- A small drone stands on four of these; 20,000 are needed a year.
- Datum: the flat underside of the arm, 86.7 mm above the ground; x runs along the arm.
- The arm has two 2.2 mm screw holes at y = ±5.5. Its boss there reaches 9 mm to each side.
- Three motor wires, 1.6 mm thick and 1.7 mm apart, run along x against the arm, between the screws. The leg must keep them there without crushing them.
- A soft foot, 7.2 mm across and 9 mm high with a 2 mm sole, is fitted over the tip and shaped to it.
- Landing: 20 N upward at the ground, with 5 N sideways in any direction.
- Wet grass, 0 to 35 °C. A broken leg is changed in the field.

The sideways 5 N governs, because it acts on an 87 mm lever. I give the leg a cross section that grows toward the arm: 4.4 × 4.4 mm at the tip, 6.2 × 7.8 mm at 30 mm below the arm, and 6.4 × 14 mm at the head. Along the arm, its weaker way, the bending stress is then about 20 MPa at both upper sections: 5 × 56.7 / 14.1 at 30 mm depth, and 5 × 82.7 / 20.6 at the head.

Glass-filled nylon is stiff enough for such a slim leg, and at 20,000 a year a mould pays. A cross has no thick core to sink and draws straight out along its length.

Two round lobes, 7 mm across, hold 3 mm bores for M2 threaded inserts, with at least 1.3 mm of wall. The metal threads let a leg be changed repeatedly. Between the lobes a channel of 5.4 × 2.2 mm takes the three wires, which need 5.0 × 1.6 mm.

CAD program (CadQuery, mm):

```python
"""Leg. Its head holds the three phase wires against the arm."""

import cadquery as cq

ARM_TOP = 97
SPINE_H = 9.53
ARM_COVER_T = 0.76
ARM_T = SPINE_H + ARM_COVER_T
ARM_Z = ARM_TOP - ARM_T
LEG_SCREW_Y = 5.5
WIRE_WAY_W = 5.4
WIRE_WAY_H = 2.2
LEG_HEAD_W, LEG_HEAD_T, LEG_LOBE_H, INSERT_D, INSERT_L = 7, 4.4, 6.8, 3, 4
FOOT_SOLE = 2
LEG_ROWS = [(4, 6.4, 14, 2.4), (30, 6.2, 7.8, 2), (ARM_Z - FOOT_SOLE, 4.4, 4.4, 1.1)]  # depth, along, across, web
DRAFT = 1


def both_sides(half):
    return [*half, *((x, -y) for x, y in reversed(half))]


def leg_strut():
    """Cross-shaped sections, from the leg's head down."""
    def cross(depth, along, across, web):
        a, b, w = along / 2, across / 2, web / 2
        quarter = [(a, w), (w, w), (w, b)]
        half = [*quarter, *((-x, y) for x, y in reversed(quarter))]
        return cq.Wire.makePolygon([cq.Vector(x, y, -depth) for x, y in both_sides(half)], close=True)
    return [cross(*row) for row in LEG_ROWS]


LEG_SCREWS = [(0, LEG_SCREW_Y), (0, -LEG_SCREW_Y)]


def leg_skin():
    return (
        cq.Workplane("XY")
        .rect(LEG_HEAD_W - 0.4, 2 * LEG_SCREW_Y)
        .extrude(-LEG_HEAD_T, taper=DRAFT)
        .pushPoints(LEG_SCREWS)
        .circle(LEG_HEAD_W / 2)
        .extrude(-LEG_LOBE_H, taper=DRAFT)
        .union(cq.Workplane(obj=cq.Solid.makeLoft(leg_strut(), True)))
    )


wire_way = (
    cq.Workplane("XY")
    .box(2 * LEG_HEAD_W, WIRE_WAY_W, WIRE_WAY_H, centered=(True, True, False))
    .translate((0, 0, -WIRE_WAY_H))
)

leg = (
    leg_skin()
    .cut(wire_way)
    .pushPoints(LEG_SCREWS)
    .hole(INSERT_D, INSERT_L + 1.2)
)

result = leg
```
